- Arm and hand of a toy robot that pushes itself along with a pole. It turns endlessly with its shaft.
- Datum: shoulder axis; x back, y up, z outward from the body's middle.
- Drive: acetal hexagon, z 11.6 to 19.6, 5.5 mm across flats at its root and tapering 0.6° a side to 5.33 mm; then a split pin, 4.4 mm in diameter, barbs catching from z 25.6, end at z 28. Inner end turns in an 11.2 mm recess with its floor at z 11.5.
- Pole: axis parallel to y at x −28.7, z 46.9; grip centred on y −32.6. Handle 5 mm, collars 8.3 mm, 1 mm thick, 4 mm apart. It snaps in from the front, at three heights.
- Room: beyond radius 39 mm stay outside z 34; nothing past z 60.
- Loads: 3 N along the pole; 0.2 N m about the shoulder; drops.
- A child fits arm and pole by hand, below 30 N.
- 60,000 a year.

Shoulder and grip keep one fixed relation, so a single ABS moulding does the job. It is drawn along the shoulder axis, with the elbow set at 112.5°.

The 10.5 mm hub has a hexagon socket with 0.15 mm of play. A throat follows, then a ledge for the pin's barbs, formed through two windows from outside.

Three fingers, 2.8 mm thick at their lips, sit in the 3 mm gaps between collars, which take the thrust. Two lie outside the pole and one inside, staggered so that the mould opens without a slide. Their lips stand 4.55 mm apart, so the handle spreads them 0.45 mm. I estimate 13 N.

The grooved upper link is 5 mm wide. If one arm takes the full 0.2 N m, the bending stress in the plane of its swing is about 200 / 22 = 9 MPa. The hand is weaker and should be tried on first shots.

Elbow and forearm are cored to walls of 1.1 to 1.2 mm. The fingers' flat sides, their gusset, the link's grooves and the recess in the elbow's outer face have 0.6° of draft; straight, they would drag on the steel for up to 3 mm. It takes 0.03 mm off each side of a finger by its back, which leaves 2.74 mm there. The mould parts across the shoulder's two buttons, so their faces are crowned, and fall 0.06 mm from middle to rim.

CAD program (CadQuery, mm):

```python
"""Left arm."""

import math
import cadquery as cq

DRAFT = 0.6  # degrees, on most faces along a mould's pull
GAP = 0.1  # between mouldings that lie side by side
PLAY = 0.2  # in running fits
LEAD_IN = 0.4
UPPER_ARM = 25.3
POLE_AHEAD, POLE_BELOW, POLE_OUT = 28.7, 32.6, 46.9  # the middle of the grip, from the shoulder
JOURNAL_END = 11.6
KEY_AF, KEY_END, KEY_PLAY = 5.5, 19.6, 0.15  # the arms fit in six phases
PRONG_D = 4.4
PRONG_CATCH = 25.6
HUB_D = 10.5
HUB_END, HUB_FLOOR, HUB_WINDOW_D, HUB_SPOKE = 12, 28.4, 7, 1.5
KNOB_D, KNOB_IN, KNOB_MID, KNOB_OUT, KNOB_IN_R, KNOB_OUT_R = 15.6, 26.4, 33.4, 40.2, 2.8, 2.6
KNOB_RECESS_D, KNOB_FLOOR, KNOB_PIN_D, KNOB_PIN_END = 9, 30, 4.3, 39.2
BUTTON_D, BUTTON_HIGH = 6, 0.35
LINK_W, LINK_T, LINK_R, LINK_SLOPE, LINK_AT = 5, 6.3, 1.4, 0.66, (-12, 40.9)
LINK_GROOVE, LINK_WEB = 1.6, 3
ELBOW_D, ELBOW_IN, ELBOW_MID, ELBOW_OUT, ELBOW_R = 12, 40.6, 47, 53.4, 0.8
ELBOW_BORE, ELBOW_RECESS_D, ELBOW_RECESS, ELBOW_PAD_D, ELBOW_PAD_R = 9.6, 8.8, 1.2, 6.8, 0.9
ELBOW_FLOOR = 51
FOREARM, FOREARM_DROP = 21.4, 22.5
FOREARM_IN, FOREARM_OUT, FOREARM_WALL, FOREARM_WEB = 44.2, 51.7, 1.1, 1.8
FOREARM_ROOT, FOREARM_BELLY, FOREARM_TIP = (5.2, 3.3), (8.6, 4.4), (20, 2.9)  # along it, half its height
FOREARM_RIB, FOREARM_RIB_SUNK = 2.2, 0.8
WRIST_D, WRIST_IN, WRIST_OUT, WRIST_WALL = 7, 42.6, 52.2, 1.2
PALM_AHEAD, PALM_T, PALM_RAMP = 22.9, 2, 4
FINGER_T, FINGER_R, FINGER_ROOT_R = 2.8, 0.3, 3
LIP_GAP = 4.55  # between the fingers' lips; the handle parts them with 13 N, and stresses them to 28 MPa
WAIST, WAIST_END, WAIST_R = 0.6, -2.6, 0.5  # a relief behind the seat of each outer finger
FINGER = [(2.2, LIP_GAP / 2, 5), (7.3, 2.9, 0.5), (7.3, 4.4, 0.5), (1.5, 5.5, 8)]  # ahead of the pole's axis, beside it
HANDLE_D = 5
RING_PITCH = 4
COLLAR_BLEND_R = 0.5


def tan(degrees):
    return math.tan(math.radians(degrees))


def outline(corners):
    """A polygon through corners (x, y), or (x, y, radius) where it is rounded."""
    points = [corner[:2] for corner in corners]
    area = sum(a[0] * b[1] - a[1] * b[0] for a, b in zip(points, points[1:] + points[:1]))
    if area < 0:
        points = points[::-1]
    sketch = cq.Sketch().polygon([*points, points[0]])
    for x, y, radius in (corner for corner in corners if len(corner) > 2):
        sketch = sketch.vertices(cq.selectors.NearestToPointSelector((x, y, 0))).fillet(radius).reset()
    return sketch


def turned(corners, plane="XZ"):
    """A body of revolution through corners (radius, along the axis), about the plane's upright axis."""
    return cq.Workplane(plane).placeSketch(outline(corners)).revolve(360, (0, 0), (0, 1))


def drawn(sketch, start, end):
    """The sketch, drawn along Z from start to end, and narrowing by the draft angle."""
    return cq.Workplane("XY", origin=(0, 0, start)).placeSketch(sketch).extrude(end - start, taper=DRAFT)


def block(xs, ys, zs):
    """A drafted block between two x, two y and two z."""
    return drawn(outline([(xs[0], ys[0]), (xs[1], ys[0]), (xs[1], ys[1]), (xs[0], ys[1])]), *zs)


def post(diameter, start, end, angle=DRAFT):
    """A round post or core pin on the Z axis, of that diameter at its start."""
    tip = diameter / 2 - abs(end - start) * tan(angle)
    return turned([(0, start), (diameter / 2, start), (tip, end), (0, end)])


def about(middle, size):
    return middle - size / 2, middle + size / 2


def hexagon(across_flats):
    radius = across_flats / 2 / math.cos(math.pi / 6)
    return outline([(radius * math.cos(i * math.pi / 3), radius * math.sin(i * math.pi / 3)) for i in range(6)])


ELBOW = cq.Location((0, -UPPER_ARM, 0), (0, 0, 1), 180 + FOREARM_DROP)  # X runs along the forearm


def at_elbow(body):
    return cq.Workplane(obj=body.val().moved(ELBOW))


def link_z(y):
    return LINK_AT[1] + (LINK_AT[0] - y) * LINK_SLOPE


def elbow_barrel():
    """Hollow toward the body, with a sunk, rounded pad in its outer face."""
    radius, bore, pad = ELBOW_D / 2, ELBOW_BORE / 2, ELBOW_PAD_D / 2
    taper = (ELBOW_OUT - ELBOW_IN) / 2 * tan(DRAFT)
    floor, top, sink = ELBOW_OUT - ELBOW_RECESS, ELBOW_OUT - PLAY, ELBOW_RECESS * tan(DRAFT)
    return turned([(bore + taper, ELBOW_IN, LEAD_IN), (radius - taper, ELBOW_IN, LEAD_IN),
                   (radius, ELBOW_MID), (radius - taper, ELBOW_OUT, ELBOW_R),
                   (ELBOW_RECESS_D / 2, ELBOW_OUT, LEAD_IN), (ELBOW_RECESS_D / 2 - sink, floor),
                   (pad + sink, floor), (pad, top, ELBOW_PAD_R), (0, top), (0, ELBOW_FLOOR), (bore - taper, ELBOW_FLOOR, LEAD_IN)])


def throat(z):
    """The diameter of the hub's throat at that height; the pin in the shoulder's recess goes on with the same taper."""
    return PRONG_D + PLAY + 2 * (PRONG_CATCH - z) * tan(DRAFT)


def hub_core(span, top):
    """The throat, with a blade across it under the two spokes that carry the pin."""
    return post(throat(KEY_END), KEY_END, top).union(block(about(0, span), about(0, HUB_SPOKE), (KEY_END, top)))


def hub_windows():
    """Two windows in the floor of the shoulder's recess, which leave a ledge on each side of the spokes."""
    return post(HUB_WINDOW_D, KNOB_FLOOR, PRONG_CATCH).cut(hub_core(KNOB_D, KNOB_FLOOR))


def upper_link():
    """The grooved link, which slopes from the shoulder to the elbow."""
    start, end = -KNOB_RECESS_D / 2 - LEAD_IN, ELBOW_BORE / 2 - UPPER_ARM
    section = cq.Location(cq.Plane.named("XZ", origin=(0, start, link_z(start))))
    way = cq.Vector(0, end - 2 - start, link_z(end - 2) - link_z(start))

    def sloped(sketch):
        return cq.Workplane(obj=cq.Solid.extrudeLinear(sketch.faces().val().moved(section), way))

    side, high = LINK_W / 2, LINK_T / 2
    link = sloped(outline([(side, 0), (side - GAP, high, LINK_R), (GAP - side, high, LINK_R),
                           (-side, 0), (GAP - side, -high, LINK_R), (side - GAP, -high, LINK_R)]))
    floor, foot = LINK_WEB / 2, LINK_GROOVE / 2
    mouth = foot + high * tan(DRAFT)
    for face in (1, -1):  # the grooves widen from their floors, by the draft
        link = link.cut(sloped(outline([(-foot, face * floor, foot - GAP), (foot, face * floor, foot - GAP),
                                        (mouth, face * (floor + high)), (-mouth, face * (floor + high))])))
    return (
        link
        .cut(post(KNOB_RECESS_D + 1, KNOB_IN, KNOB_OUT + 1, 0))
        .cut(at_elbow(post(ELBOW_D - 1, KNOB_IN, ELBOW_OUT + 1, 0)))
    )


def upper_arm():
    """Hub, shoulder, grooved link and elbow."""
    knob, hub, recess, pin = KNOB_D / 2, HUB_D / 2, KNOB_RECESS_D / 2, KNOB_PIN_D / 2
    taper = (KNOB_OUT - KNOB_FLOOR) * tan(DRAFT)
    arm = turned([(0, HUB_END), (hub - taper, HUB_END, LEAD_IN), (hub, KNOB_IN),
                  (knob - taper, KNOB_IN + 1.5, KNOB_IN_R), (knob, KNOB_MID), (knob - taper, KNOB_OUT, KNOB_OUT_R),
                  (recess, KNOB_OUT, LEAD_IN), (recess - taper, KNOB_FLOOR),
                  (throat(KNOB_FLOOR) / 2, KNOB_FLOOR), (pin, KNOB_PIN_END, 2 * LEAD_IN), (0, KNOB_PIN_END)])
    button = turned([(0, knob - 2), (BUTTON_D / 2, knob - 2),
                     (BUTTON_D / 2, knob + BUTTON_HIGH - BUTTON_D / 2 * tan(2 * DRAFT), LEAD_IN), (0, knob + BUTTON_HIGH)])
    for turn in (90, -90):  # a button in front and behind, crowned for the pull
        arm = arm.union(button.rotate((0, 0, 0), (0, 1, 0), turn).translate((0, 0, KNOB_MID)))
    arm = arm.union(upper_link()).union(at_elbow(elbow_barrel()))
    # The hexagon socket for the coupling, the throat for its split pin, and the ledge that the barbs catch behind
    return (
        arm
        .cut(drawn(hexagon(KEY_AF + KEY_PLAY), JOURNAL_END, KEY_END))
        .cut(post(KEY_AF + 4 * LEAD_IN, HUB_END, HUB_END + 2 * LEAD_IN, 45))
        .cut(post(PRONG_D + PLAY + LEAD_IN, KEY_END, KEY_END + LEAD_IN, 30))
        .cut(hub_core(KEY_AF + GAP, HUB_FLOOR))
        .cut(hub_windows())
    )


def both_ways(sketch, inner, outer):
    """The sketch, drawn to both sides of the forearm's parting."""
    return drawn(sketch, ELBOW_MID, inner).union(drawn(sketch, ELBOW_MID, outer))


def wrist_outline(inset=0):
    """The D of the wrist, flat toward the fingers."""
    x, y, _ = (ELBOW * cq.Location((FOREARM, 0, 0))).toTuple()[0]
    radius = WRIST_D / 2 - inset
    low, high = about(y, 2 * radius)
    return outline([(inset - PALM_AHEAD, low, 2 * LEAD_IN), (x + radius, low, radius - PLAY),
                    (x + radius, high, radius - PLAY), (inset - PALM_AHEAD, high, 2 * LEAD_IN)])


FINGERS = [(RING_PITCH - POLE_BELOW, 1), (-POLE_BELOW, -1), (-RING_PITCH - POLE_BELOW, 1)]  # height, and its side of the pole


def palm_outline():
    """The gusset from which the two outer fingers spring."""
    low, high = about(-POLE_BELOW, 2 * RING_PITCH + FINGER_T)
    front, back = GAP - PALM_AHEAD, PALM_T - PALM_AHEAD
    return outline([(front, low), (back, low, 1), (back + PALM_T, low + FINGER_T),
                    (back + PALM_RAMP, high - FINGER_T + 1), (back, high, 2), (front, high)])


def finger(y, side):
    """A finger with a shallow seat for the handle behind its lip. The lone inner one has a blend at its root,
    and the outer two are waisted, so that both sides give."""
    palm, lip = PALM_AHEAD - POLE_AHEAD, FINGER[0][1]
    root, seat, half = palm - PALM_T / 2, HANDLE_D / 2, FINGER_T / 2
    back = WRIST_OUT - POLE_OUT if side > 0 else POLE_OUT - WRIST_IN
    waist = [(root, lip), (palm, lip), (palm + FINGER_R, lip + WAIST, WAIST_R), (WAIST_END, lip + WAIST, WAIST_R), (WAIST_END + 1, lip)]
    blend = [(root, lip - FINGER_ROOT_R - PLAY), (palm - GAP, lip - FINGER_ROOT_R - PLAY), (palm - GAP, lip, FINGER_ROOT_R)]
    corners = [*(waist if side > 0 else blend), *FINGER, (root, back - GAP / 2)]
    # The flat sides draw away from the lip, where they are FINGER_T apart, in line with the gusset's
    reach = 2 * FINGER_ROOT_R
    sides = block((-2 * PALM_AHEAD, 0), about(y, FINGER_T + 2 * reach * tan(DRAFT)),
                  (POLE_OUT + side * (lip - reach), POLE_OUT + side * (lip + reach)))
    # The seat flares to clear the collars' blends
    end = half + COLLAR_BLEND_R  # past the drafted sides
    handle = turned([(0, -end), (seat + 2 * FINGER_R, -end), (seat, COLLAR_BLEND_R - half),
                     (seat, half - COLLAR_BLEND_R), (seat + 2 * FINGER_R, end), (0, end)], "XY")
    return (
        cq.Workplane("XZ", origin=(-POLE_AHEAD, y + FINGER_T, POLE_OUT))
        .placeSketch(outline([(-ahead, side * beside, *radius) for ahead, beside, *radius in corners]))
        .extrude(2 * FINGER_T)
        .intersect(sides)
        .faces("<Y or >Y").edges().filter(lambda edge: edge.Center().x < -PALM_AHEAD)
        .fillet(FINGER_R)
        .cut(handle.translate((-POLE_AHEAD, y, POLE_OUT)))
    )


def forearm():
    """The cored link from the elbow, the wrist and the hand."""
    def side_view(inset):
        (start, root), (belly, wide), (tip, slim) = FOREARM_ROOT, FOREARM_BELLY, FOREARM_TIP
        top = [(start - 1, root - inset), (belly, wide - inset, 3), (tip - 2.5 * inset, slim - inset * 0.7, *([0.8] if inset else []))]
        return outline(top + [(u, -v, *radius) for u, v, *radius in top[::-1]])

    link = both_ways(side_view(0), FOREARM_IN, FOREARM_OUT).faces("|Z").edges().fillet(LEAD_IN)
    rib = outline([(ELBOW_D / 2 + 2, -FOREARM_RIB / 2, 1), (FOREARM_TIP[0] - 2, -FOREARM_RIB / 4),
                   (FOREARM_TIP[0] - 2, FOREARM_RIB / 4), (ELBOW_D / 2 + 2, FOREARM_RIB / 2, 1)])
    for face, way in ((FOREARM_IN, -1), (FOREARM_OUT, 1)):  # cored from both sides, round a sunk rib
        floor = ELBOW_MID + way * FOREARM_WEB / 2
        link = link.cut(drawn(side_view(FOREARM_WALL), face, floor))
        link = link.union(drawn(rib, floor, face - way * FOREARM_RIB_SUNK))
    link = link.cut(post(ELBOW_D - 1, ELBOW_IN, ELBOW_OUT, 0))

    arm = (
        at_elbow(link)
        .union(both_ways(wrist_outline(), WRIST_IN, WRIST_OUT))
        .union(drawn(palm_outline(), POLE_OUT + FINGER[0][1], WRIST_OUT - GAP / 2))
    )
    for y, side in FINGERS:
        arm = arm.union(finger(y, side))
    for face, way in ((WRIST_IN, -1), (WRIST_OUT, 1)):
        arm = arm.cut(drawn(wrist_outline(WRIST_WALL), face, ELBOW_MID + way * FOREARM_WEB / 2))
    return arm


result = upper_arm().union(forearm())
```
